This part holds the ball of a push-rod joint on a motion platform. It stands on a flat steel face, in an M12 x 1.25 thread: either through a 12.7 mm crank disc, whose back lies against a hub that the pin must not touch, or in a block. With that face as datum, the ball's centre must be 34.5 mm out.

The ball is 30 mm wide, with a 12.02 mm bore chamfered 0.6 mm and a 16 mm neck at each end. An eye of 46 mm diameter and 11 mm width swings 40° each way about its centre and must not touch the part. On the outside, a 16 x 3.5 mm spacer and an M8 x 20 screw clamp the ball, so it cannot turn or fret.

The rod pushes and pulls across the axis with 1960 N, and with 3160 N at the drive's peak torque. Staff change joints with open spanners. Ten a machine, 1000 a year.

The load reverses across a short cantilever, so clamped faces should carry the bending, not threads. The pin has a 24 mm base against the face. At 3160 N, keeping it closed takes about 29 kN of preload, or 356 MPa in the 10.2 mm thread relief. That calls for tempered 42CrMo4, which yields at about 750 MPa.

From the base a cone narrows to 16 mm, leaving room for the tilted eye and matching the ball's neck. The ball sits on an 11.96 mm seat with a 0.5 mm root fillet, which the bore's chamfer clears. The seat is 29.7 mm long, 0.3 short of the ball, so the spacer presses on the ball and not on the pin.

An 8.4 x 8 mm counterbore ahead of the M8 thread gives the screw length to stretch.

The pin is turned from bar. Two flats, 21 mm across, are milled for a spanner. Zinc plating leaves seat and threads bare.

The part in CadQuery (millimetres):

```python
"""Joint pin."""

import math
import cadquery as cq

LEAD_IN = 0.5
BALL_WIDTH = 30
BALL_BORE = 12
NECK = 16
BALL_STANDOFF = 34.5
NECK_FLARE = 35
SEAT_FILLET = 0.5
PIN, PIN_THREAD, PIN_RELIEF, PIN_SHORT, PIN_TAPPED = 12, 12.5, (10.2, 2), 0.3, (18.5, 20.5)  # M12 x 1.25; depth of the M8 thread and of its hole
PIN_COUNTERBORE = (8.4, 8)  # ISO 273 fine; gives the bolt a free length to stretch in
PIN_BASE = 24
PIN_FLATS = 21
PIN_FLATS_AT = 2
SIDES = (-1, 1)


def tan(degrees):
    return math.tan(math.radians(degrees))


PILOT_PLAY = 0.04
PIN_SEAT = BALL_BORE - PILOT_PLAY
PIN_END = BALL_WIDTH / 2 - PIN_SHORT
PIN_CONE = (PIN_BASE - NECK) / 2 / tan(NECK_FLARE)


def make_joint_pin(standoff=BALL_STANDOFF):
    """Screwed home by its flats. The seat ends short of the ball's face, so that the outer spacer clamps the ball against the cone."""
    (relief, width), (tapped, drilled), end, c, core = PIN_RELIEF, PIN_TAPPED, standoff + PIN_END, LEAD_IN, 6.8
    shoulder, (clear, free) = standoff - BALL_WIDTH / 2, PIN_COUNTERBORE
    pin = (
        cq.Workplane("XZ")
        .moveTo(0, -PIN_THREAD)
        .lineTo(relief / 2, -PIN_THREAD)
        .lineTo(PIN / 2, (PIN - relief) / 2 - PIN_THREAD)
        .lineTo(PIN / 2, -width)
        .lineTo(relief / 2, -width)
        .lineTo(relief / 2, 0)
        .lineTo(PIN_BASE / 2, 0)
        .lineTo(PIN_BASE / 2, shoulder - PIN_CONE)
        .lineTo(NECK / 2, shoulder)
        .lineTo(PIN_SEAT / 2 + SEAT_FILLET, shoulder)
        .tangentArcPoint((-SEAT_FILLET, SEAT_FILLET), relative=True)
        .lineTo(PIN_SEAT / 2, end - c)
        .lineTo(PIN_SEAT / 2 - c, end)
        .lineTo(0, end)
        .close()
        .revolve(360, (0, 0, 0), (0, 1, 0))
    )
    bore = (
        cq.Workplane("XZ")
        .polyline([
            (0, end), (clear / 2, end), (clear / 2, end - free), (4, end - free), (4, end - tapped),
            (core / 2, end - tapped), (core / 2, end - drilled), (0, end - drilled - core / 2 / tan(59)),
        ])
        .close()
        .revolve(360, (0, 0, 0), (0, 1, 0))
    )
    flats = (
        cq.Workplane("XY", origin=(0, 0, PIN_FLATS_AT))
        .pushPoints([(side * (PIN_FLATS / 2 + PIN_BASE) / 2, 0) for side in SIDES])
        .rect(PIN_BASE - PIN_FLATS / 2, 2 * PIN_BASE)
        .extrude(standoff - PIN_FLATS_AT)
    )
    return pin.cut(bore).cut(flats)


result = make_joint_pin()
```
